In a robot wrist, a belt pulley outside the fork drives a mitre gear inside the tilting hand. Design the shaft between them. x runs outward along the shaft from the point where the two gear axes cross.

- Mitre gear: module 1.5, 20 teeth, 6 mm wide, 10 mm bore, 3 mm key, hub end at x 28.
- Shaft seal: for 20 mm, in the housing from x 31 to 38, lip near x 33. It keeps the gear grease off the belt and is fitted after the bearings, from the gear's end.
- Two ball bearings, 15 x 28 x 7 mm, at x 39 to 46 and 67 to 74.
- Pulley: 14 mm bore, 5 mm key, from x 75.5 to 95, with a shim between it and the bearing.

Peak torque is 2 N m. The belt pulls with 250 N at x 89. Top speed is 5,000 rpm. Sixty a year are needed.

The bores of the bought parts set the diameters: 10, 20, 15 and 14 mm in turn, on a shaft 82 mm long. It is turned from tempered 42CrMo4, and the seal's track is hardened and ground, because a rubber lip at 5,000 rpm would wear a soft one.

The 20 mm collar does three jobs. The mitre gear's hub rests on one end at x 28, the first bearing on the other at x 39, and the seal runs between. Both ends slope at 20° over 2.75 mm. The seal's lip slides up the slope on the gear side without being cut, and the level track from x 30.75 to 36.25 holds the lip at x 33.

Stress is small. The belt bends the shaft with 250 x 0.0185 = 4.6 N m at the outer bearing, which is 14 MPa on 15 mm. The 10 mm neck at x 28 bears more. At peak torque the gear's teeth, at a mean radius of 12.9 mm, push with 2 / 0.0129 = 155 N at x 12.9. That bends the neck with 155 x 0.0151 = 2.3 N m, which is 24 MPa, and the torque adds 10 MPa of shear. Even trebled at the sharp corner, this is far below what tempered 42CrMo4 bears. Both keyseats are milled in one set-up, so they line up.

CAD program (CadQuery, mm):

```python
"""Cross shaft. The brief's x, along the shaft, is z here; both keyseats face +X."""

import math
import cadquery as cq

KEY = {10: (3, 1.2, 1.4), 14: (5, 2, 2.3), 19: (6, 2.5, 2.8), 22: (6, 2.5, 2.8)}  # DIN 6885 by shaft: width, height over the shaft, depth in the hub

HAND_BEARING = (50, 65, 7)
SHAFT_BEARING = (15, 28, 7)
AXIS6_SEAL = (20, 30, 7)
SEAL_RAMP = 20
BEVEL_BACK = 28
BEVEL_BORE = 10
TRUNNION_STEPS = [(38, 31, 37), (HAND_BEARING[0], 37, 44.5), (53.98, 44.5, 68), (78, 68, 74)]
SHAFT_BEARING_XS = (TRUNNION_STEPS[0][1] + AXIS6_SEAL[2] + 1, TRUNNION_STEPS[-1][2] - SHAFT_BEARING[2])  # behind the seal that keeps the mitre gears' grease from the belt
CROSS_SHAFT_STEPS = [(BEVEL_BORE, 12, BEVEL_BACK), (AXIS6_SEAL[0], BEVEL_BACK, SHAFT_BEARING_XS[0]), (SHAFT_BEARING[0], SHAFT_BEARING_XS[0], 75), (14, 75, 94)]
CROSS_SHAFT_KEYS = [(BEVEL_BORE, 20, 12), (14, 84, 14)]  # shaft, middle, length


def cross_shaft_profile(edge=0.4, lead_in=1):
    """The collar slopes at both ends: the seal slides on over one, and the other clears the bearing's own seal."""
    (bevel_d, bottom, _), (d, start, end), (bearing_d, _, shoulder), (pulley_d, _, top) = CROSS_SHAFT_STEPS
    ramp = lead_in / math.tan(math.radians(SEAL_RAMP))
    return [
        (0, bottom),
        (bevel_d / 2 - edge, bottom),
        (bevel_d / 2, bottom + edge),
        (bevel_d / 2, start),
        (d / 2 - lead_in, start),
        (d / 2, start + ramp),
        (d / 2, end - ramp),
        (d / 2 - lead_in, end),
        (bearing_d / 2, end),
        (bearing_d / 2, shoulder),
        (pulley_d / 2, shoulder),
        (pulley_d / 2, top - edge),
        (pulley_d / 2 - edge, top),
        (0, top),
    ]


result = cq.Workplane("XZ").polyline(cross_shaft_profile()).close().revolve(360, (0, 0), (0, 1))

for shaft, middle, length in CROSS_SHAFT_KEYS:
    width, height, _ = KEY[shaft]
    level = shaft / 2 + height - width
    keyseat = cq.Workplane("YZ", origin=(level, 0, middle)).slot2D(length, width, 90).extrude(width)
    result = result.cut(keyseat)
```
